A rover's side beam rocks on a spindle and must stop at 20 degrees either way. We need the piece on the spindle that meets the stops, 4 a year.

Everything is measured from the spindle's axis, with the beam level. The spindle is 30 across and has an 8 mm cross hole, upright, for a spring pin 40 long. Four polyurethane buffers, 30 across, face the axis from above and below. Their faces are 19 from it, and their centres 30 to either side, in line with the cross hole along the spindle. Two of them work at a time, one above and one below.

With the rover on two diagonal wheels, turned sideways, the beam presses its stop with 355 N m. The buffers last only if they are loaded flat.

Side walls stand 46 from the axis. Along the spindle, 17 is free on one side of the cross hole and 100 on the other. The space is closed and dry.

Two arms share the load as a pure couple, so the stop itself doesn't push the spindle sideways. Their faces slope by 20 degrees and lie 19 from the axis; at the end of the swing they are level and meet the buffers flat. The contact's middle is about 29 out, so each buffer takes 355 / 0.058 = 6.1 kN, some 11 MPa.

The arms reach 44.5 to each side, which clears the walls by over 1 mm while turning. The lever is 30 wide, like the buffers.

Between the 30.04 bore and the rounded crown only 4 mm of metal is left. The pin's ends taper, so it bears on about 3.2 of them: 355 / 0.033 = 10.8 kN over 8 × 3.2 mm is 420 MPa. 6061-T6 yields at about 275, so it is 7075-T6, which yields at about 500.

Outline and bore are milled in one set-up, which keeps both arms true to the axis. The cross hole is drilled for the pin.

CAD program (CadQuery, mm):

```python
"""Stop lever. Its faces lie level when the beam stands at the end of its range.

Drawn with the beam level: z runs along the spindle's axis, y is up, and the cross hole is at z = -15.
"""

import math
import cadquery as cq

ROCK = 20
SLIP = 0.02  # a side, between bore and spindle
EDGE = 0.5  # lead-in chamfer

TAPER_D = 30
STOP_PIN_D = 8
LEVER_W = 30
LEVER_FACE = 19
LEVER_TIP = 44.5
LEVER_BORE = TAPER_D + 2 * SLIP
LEVER_APEX = LEVER_FACE / math.cos(math.radians(ROCK))
LEVER_END = LEVER_APEX - LEVER_TIP * math.tan(math.radians(ROCK))
LEVER = [(LEVER_TIP, -LEVER_END), (LEVER_TIP, LEVER_END), (0, LEVER_APEX),
         (-LEVER_TIP, LEVER_END), (-LEVER_TIP, -LEVER_END), (0, -LEVER_APEX)]

lever = (
    cq.Workplane("XY")
    .polyline(LEVER)
    .close()
    .extrude(-LEVER_W)
    .edges("|Z and (<X or >X)")
    .fillet(1)
    .edges("|Z and (<Y or >Y)")
    .fillet(LEVER_FACE)
    .faces(">Z")
    .workplane(origin=(0, 0, 0))
    .cskHole(LEVER_BORE, LEVER_BORE + 2 * EDGE, 90)
)
stop_pin_hole = (
    cq.Workplane("XZ", origin=(0, 0, -LEVER_W / 2))
    .circle(STOP_PIN_D / 2)
    .extrude(LEVER_APEX, both=True)
)

result = lever.cut(stop_pin_hole)
```
